Each arm of a spraying drone ends in an eight-sided aluminium tube, 35 mm high, clamped between the body's floor and a sheet brace above. An M4 bolt runs down through brace and tube into the floor. Tightening it must not crush the hollow tube.

Heights from the tube's top face:

- brace underside at +5.5 mm;
- top wall with a 6.5 mm hole, its mouth chamfered to 7.3 mm;
- inner face of the lower wall at −30.5 mm, with a 4.5 mm hole for the bolt.

The part is dropped in from above, blind. It carries 1.5 kN of bolt clamp. At peak thrust the tube also pushes up against the brace with 1.3 kN at this bolt. Wet surroundings. 24,000 a year.

The part is a stepped sleeve round the bolt, turned from 6061-T6 bar, drilled and parted off, then anodised against the wet.

Its shank is 6.4 mm across, an easy drop through the 6.5 mm hole, and 30.5 mm long, so it stands on the lower wall and takes the clamp there. Its bore is 4.2 mm. The chamfered foot bears round the wall's 4.5 mm hole on a ring of only 8.7 mm², so 1.5 kN gives 172 MPa. That is the most loaded place, and the bolt needs a set torque.

The head fills the 5.5 mm between tube and brace. It is 11 mm across. Outside the hole's chamfer it bears on a ring of 53 mm², so the arm's 1.3 kN gives 25 MPa on the tube.

The shank's lower edge has a 0.4 mm chamfer, which finds the hole when the pillar is dropped in unseen.

The model, in FreeCAD:

```python
"""Root pillar. Carries the root bolt's clamp from the brace to the tube's lower wall; origin under its head."""

import FreeCAD as App
import Part
from FreeCAD import Vector

ARM_Z = 282
FLOOR_Z = 252
TUB_WALL = 3
RAIL_H = 50
ROOT_AF = 35
ROOT_LAND = 4.5
PILLAR_D = 6.4
PILLAR_HEAD = 11
PILLAR_BORE = 4.2
LEAD_IN = 0.4
FLOOR_TOP = FLOOR_Z + TUB_WALL
RAIL_TOP = FLOOR_TOP + RAIL_H
PILLAR_UP, PILLAR_DOWN = RAIL_TOP - ARM_Z - ROOT_AF / 2, ROOT_AF - ROOT_LAND

foot = Vector(0, 0, -PILLAR_DOWN)

head = Part.makeCylinder(PILLAR_HEAD / 2, PILLAR_UP)
shank = Part.makeCylinder(PILLAR_D / 2, PILLAR_DOWN, foot)
shank = shank.makeChamfer(LEAD_IN, [e for e in shank.Edges if abs(e.CenterOfMass.z + PILLAR_DOWN) < 0.01])
bore = Part.makeCylinder(PILLAR_BORE / 2, PILLAR_DOWN + PILLAR_UP + 2, foot - Vector(0, 0, 1))
pillar = head.fuse(shank).cut(bore).removeSplitter()

result = pillar
Part.show(result)
```
